A steel tube, 60 x 30 mm, slides 350 mm up and down in a rectangular column and needs a dry, quiet bearing at the column's mouth. Make 1,000 a year.

Datum: the column's top edge, on its axis; front is -y.

- Column: 76.2 x 38.1 mm outside, 73.8 x 35.7 inside, with a weld seam down the middle of its back wall.
- An M6 screw through each narrow side, 10 mm down, reaches to 33.1 mm from the axis and holds the bearing.
- Two M6 screws through the back, at x = +/-18 and 10 mm down, press the tube forward.
- A 5.75 mm lock pin enters from the front at x = 0, 17.6 mm down.
- Shoes on the tube must stop against the bearing 20 mm down.
- A plate above comes down to 28 mm over the edge; keep 25 mm free for fingers.

The tube leans toward +x with 300 N. Play there and at the front should be 0.05 mm.

Acetal slides on steel without grease, and one small mould suits the shape. The sleeve hangs 20 mm into the column by a 3 mm flange, which leaves exactly the finger room asked for.

Its body is 73.0 x 34.9 mm, 0.8 smaller than the bore for the column's tolerance. The load and the back screws push it to the right and the front, so I set the bore off-centre: 0.05 mm of play at the top of those two faces, and 0.35 on the others.

Ribs bridge the space at the narrow sides and avoid thick lumps. Two of them, 1.3 mm thick at mid-height, take the load: 300 / (2 x 1.3 x 20) = 6 MPa once they have bedded in.

A 44 mm window in both long walls lets the pin and the back screws through and clears the seam. The 7 mm holes for the holding screws are drilled afterwards, so the mould needs no slides. Draft of 0.5 degrees adds 0.17 mm of play at the lower edge.

The model, in CadQuery:

```python
"""Mouth guide. A sleeve that hangs by its flange in the column's mouth. The back screws press the tube on its front wall,
and the load on its right-hand ribs, so nearly all its play lies at the back and on the left."""

import cadquery as cq

TUBE, TUBE_R = 38.1, 2.5  # the column's depth, 1 1/2 inch, and its corner radius
COLUMN_W, COLUMN_WALL = 76.2, 1.2  # 3 x 1 1/2 inch; 18 gauge wall, its seam mid-back in the guide's window
INNER_W = 60
INNER_D = 30
INNER_R = 3
GUIDE_WALL, RIB_T, RIB_PITCH, ROOT_R, DRAFT = 2.4, 1.5, 18, 0.6, 0.5
GUIDE_L, FLANGE_T, FLANGE_PLAY = 20, 3, 1
SEAT_PLAY, RUN_PLAY = 0.8, 0.4  # the guide's room for the tolerances of the outer and the inner tube
GIB_PLAY = 0.05
WINDOW_W = 44  # in both long walls: clears the lock pin, the column's seam and the back screws
GUIDE_SCREW_DROP, GUIDE_HOLE_D = 10, 7  # the screws seat on weld nuts, and their ends pin the guide
BORE_W, BORE_D = COLUMN_W - 2 * COLUMN_WALL, TUBE - 2 * COLUMN_WALL
drilled = True

width, depth, run_w, run_d = BORE_W - SEAT_PLAY, BORE_D - SEAT_PLAY, INNER_W + RUN_PLAY, INNER_D + RUN_PLAY
seat, run = SEAT_PLAY / 2, RUN_PLAY / 2 - GIB_PLAY


def rounded(w, d, r):
    return cq.Sketch().rect(w, d).vertices().fillet(r)


guide = (
    cq.Workplane("XY", origin=(seat, -seat, 0))
    .placeSketch(rounded(width, depth, TUBE_R))
    .extrude(-GUIDE_L, taper=DRAFT)
)

# the bore: three bands with the ribs left between them, joined by the tube's run
rib_in, rib_out = (RIB_PITCH - RIB_T) / 2, (RIB_PITCH + RIB_T) / 2
for low, high in (
    (run - run_d / 2, -rib_out),
    (-rib_in, rib_in),
    (rib_out, run + run_d / 2),
):
    band = (
        cq.Workplane("XY", origin=(seat, (low + high) / 2, 0))
        .placeSketch(rounded(width - 2 * GUIDE_WALL, high - low, 2 * ROOT_R))
        .extrude(-GUIDE_L, taper=-DRAFT)
    )
    guide = guide.cut(band)
guide = guide.cut(
    cq.Workplane("XY", origin=(-run, 0, 0))
    .rect(run_w, RIB_PITCH + 2 * RIB_T)
    .extrude(-GUIDE_L, taper=-DRAFT)
)

guide = guide.cut(cq.Workplane("XY").rect(WINDOW_W, TUBE).extrude(-GUIDE_L, taper=-DRAFT))

mouth = (
    cq.Workplane("XY")
    .rect(INNER_W + FLANGE_PLAY, INNER_D + FLANGE_PLAY)
    .extrude(FLANGE_T)
    .edges("|Z")
    .fillet(INNER_R)
)
flange = (
    cq.Workplane("XY")
    .rect(COLUMN_W, TUBE)
    .extrude(FLANGE_T)
    .edges("|Z")
    .fillet(TUBE_R)
    .cut(mouth)
    .faces(">Z")
    .edges()
    .fillet(1)
)
guide = guide.union(flange)

if drilled:
    guide = guide.cut(
        cq.Workplane("YZ")
        .center(0, -GUIDE_SCREW_DROP)
        .circle(GUIDE_HOLE_D / 2)
        .extrude(COLUMN_W, both=True)
    )

result = guide
```
